A positioner's tailstock stands across two bed rails. This part lies on each rail and gives the column's foot something to bolt and dowel to.

- Rail: square steel tube 100 mm wide, 5 mm wall, 10 mm outside corner radius
- Column foot: 390 mm long along the rail
- Three M12 × 40 screws, 160 mm apart, on a line 27 mm outboard of the rail's centreline, with 23 mm of foot and packing under their heads
- One 10 × 40 dowel on that line, 50 mm from the middle screw, toward opposite ends of the foot on the two rails, flush with the foot's top
- The column is lined up on site before it is dowelled; the bed is too long to machine
- Load: about 3.5 kN downward
- 80 a year

The rail's 5 mm wall is too thin for M12 threads, so I weld a thick plate on top of it. With 23 mm under the heads, a 40 mm screw reaches 17 mm down. A 20 mm plate takes that with 3 mm to spare above the rail, and the dowel gets the same 17 mm.

The plate is S235, laser cut to 390 × 90 mm with 5 mm corners. Its length matches the foot. The rail's flat is only 80 mm wide, so each long edge overhangs the start of the corner radius and leaves a natural groove for the weld.

Three M12 threads and the dowel hole sit 27 mm off centre, which leaves 18 mm to the edge. The dowel hole is drilled and reamed together with the foot once the column stands true. Turned end for end, the same plate serves the other rail.

The part in FreeCAD (millimetres):

```python
"""Tail seat."""

import FreeCAD as App
import Part
from FreeCAD import Vector

BED_W = 620
RAIL = (100, 100, 5, 10)
RAIL_Y = (BED_W - RAIL[0]) / 2
SEAT_T = 20
COLUMN_BOLT_Y = 287
COLUMN_DOWEL_X = 50
LONG_DOWEL = (10, 40)
TAIL_FOOT_L = 390
TAIL_BOLTS_X = (-160, 0, 160)

length = TAIL_FOOT_L
width = RAIL[0] - 10
bolts = TAIL_BOLTS_X
thickness = SEAT_T
d = 12
dowel = LONG_DOWEL[0]

y = RAIL_Y - COLUMN_BOLT_Y

plate = Part.makeBox(length, width, thickness, Vector(-length / 2, -width / 2, 0))
upright = [e for e in plate.Edges if abs(e.CenterOfMass.z - thickness / 2) < 1e-6]
plate = plate.makeFillet(5, upright)

holes = [Part.makeCylinder(d / 2, thickness + 2, Vector(x, y, -1)) for x in bolts]
holes.append(Part.makeCylinder(dowel / 2, thickness + 2, Vector(COLUMN_DOWEL_X, y, -1)))

result = plate.cut(holes)
Part.show(result)
```
